Design the hub that joins a robot's flipper gear to the 8 mm shaft inside it, through a slipping clutch. Distances are from the robot's middle. The gear, 8 mm wide with a 12 mm bore, lies at 21 to 29 between 0.8 mm bronze discs. Toward the middle follow two 1.5 mm plates keyed by flats 10.65 mm apart, a disc spring 1.64 mm high that presses with 2900 N, and a 6 mm thick M12 x 1 nut. A 15 x 24 x 5 bearing at 33.5 to 38.5 carries the hub and must hold it both ways. A ring magnet, 15 x 10 x 5, is centred at 1.5. The shaft has a 3 x 14 mm cross pin at 38.1, passes 6.8 N m and slides up to 4.6 mm either way in a hard landing. Yearly number: 500.

One turned piece of 303 stainless does all of this, with an 8.03 mm bore in which the shaft slides. A 25 mm flange, 2 mm thick, backs the outer disc. The gear and its stack sit on a 12 mm stem with thread for the nut and flats 10.46 mm apart for the plates. Beside the flats 1.2 mm of wall is left. The thread's core is about 40 mm², so the spring loads it with 73 MPa.

The magnet is bonded on a 9.85 mm nose at the inner end.

On the other side a 17.4 mm shoulder and a circlip groove hold the bearing between them. A slot 3.05 mm wide runs 10.9 mm in from that end and takes the pin, which the bearing's ring keeps from falling out. The pin can slide 4.8 mm inward. Outward the slot is open, and at 4.6 mm the pin's middle has just reached the end; that is the weak point to watch in drop tests.

The part in build123d (millimetres):

```python
"""Clutch hub."""

from build123d import *

SHAFT_D = 8
FIT = 0.04
AXLE_D = 15
COLLAR_D = 18
JOURNAL_D = AXLE_D + 0.005  # near the top of its band, js6
BEARING_W = 5
CLIP_SLOT = 1.1
CLIP_GROOVE_D = 14.3
CLUTCH_D = 12
CLUTCH_FLATS = 10.5
PLATE_D = 25
DISC_T = 0.8
LEAD_IN = 0.3
CASE_X = (16, 38.5)
CASE_BEARING_X = CASE_X[1] - BEARING_W
FLIPPER_GEAR_X = 21
FLIPPER_GEAR_W = 8
PINION_NECK_D = 17.4
CLUTCH_BORE, CLUTCH_NECK_D, CLUTCH_THREAD_X, CLUTCH_FLANGE_X, CLUTCH_FLANGE_T = SHAFT_D + 0.03, 10.4, (8, 16.5), FLIPPER_GEAR_X + FLIPPER_GEAR_W + DISC_T, 2
CLUTCH_END = 42.7  # a shoulder on one side of the hub's bearing and a circlip on the other hold it both ways
CROSS_SLOT = 3.05
MAGNET_X = -1
MAGNET_BORE = 10
MAGNET_W = 5
UP = (Align.CENTER, Align.CENTER, Align.MIN)


def turned(*profile):
    """A body of revolution about z through (diameter, z) points."""
    with BuildPart(mode=Mode.PRIVATE) as body:
        with BuildSketch(Plane.XZ):
            Polygon(*[(d / 2, z) for d, z in profile], align=None)
        revolve(axis=Axis.Z)
    return body.part


def two_flats(flats, z0, z1):
    """What is milled off a shaft between z0 and z1."""
    with BuildPart(mode=Mode.PRIVATE) as waste:
        with Locations((0, flats / 2 + 2, z0), (0, -flats / 2 - 2, z0)):
            Box(20, 4, z1 - z0, align=UP)
    return waste.part


def clip_groove(z):
    return turned((CLIP_GROOVE_D, z), (COLLAR_D, z), (COLLAR_D, z + CLIP_SLOT), (CLIP_GROOVE_D, z + CLIP_SLOT))


CLUTCH_FRONT = [(MAGNET_BORE - 0.6, MAGNET_X), (MAGNET_BORE - 0.15, MAGNET_X + LEAD_IN), (MAGNET_BORE - 0.15, MAGNET_X + MAGNET_W), (CLUTCH_NECK_D, MAGNET_X + MAGNET_W), (CLUTCH_NECK_D, CLUTCH_THREAD_X[0]),
                (CLUTCH_D, CLUTCH_THREAD_X[0] + 0.8), (CLUTCH_D, CLUTCH_FLANGE_X), (PLATE_D, CLUTCH_FLANGE_X), (PLATE_D, CLUTCH_FLANGE_X + CLUTCH_FLANGE_T)]
CLUTCH_BACK = [(AXLE_D - FIT - 0.8, CLUTCH_END), (AXLE_D - FIT, CLUTCH_END - 0.4), (AXLE_D - FIT, CASE_X[1]), (JOURNAL_D, CASE_X[1] - 0.3), (JOURNAL_D, CASE_BEARING_X), (PINION_NECK_D, CASE_BEARING_X),
               (PINION_NECK_D, CLUTCH_FLANGE_X + CLUTCH_FLANGE_T)]
CLUTCH_MOUTH, CLUTCH_FLAT_END = [(CLUTCH_BORE + 1, CLUTCH_END), (CLUTCH_BORE, CLUTCH_END - 0.5)], FLIPPER_GEAR_X - 0.3

body, flats = turned((CLUTCH_BORE, MAGNET_X), *CLUTCH_FRONT, *CLUTCH_BACK[::-1], *CLUTCH_MOUTH), two_flats(CLUTCH_FLATS - FIT, MAGNET_X, CLUTCH_FLAT_END)
groove = clip_groove(CASE_X[1])
with BuildPart() as hub:
    add(body)
    add([flats, groove], mode=Mode.SUBTRACT)
    with Locations((0, 0, CLUTCH_FLANGE_X + CLUTCH_FLANGE_T)):
        Box(CROSS_SLOT, PLATE_D, CLUTCH_END, align=UP, mode=Mode.SUBTRACT)

result = hub.part
```
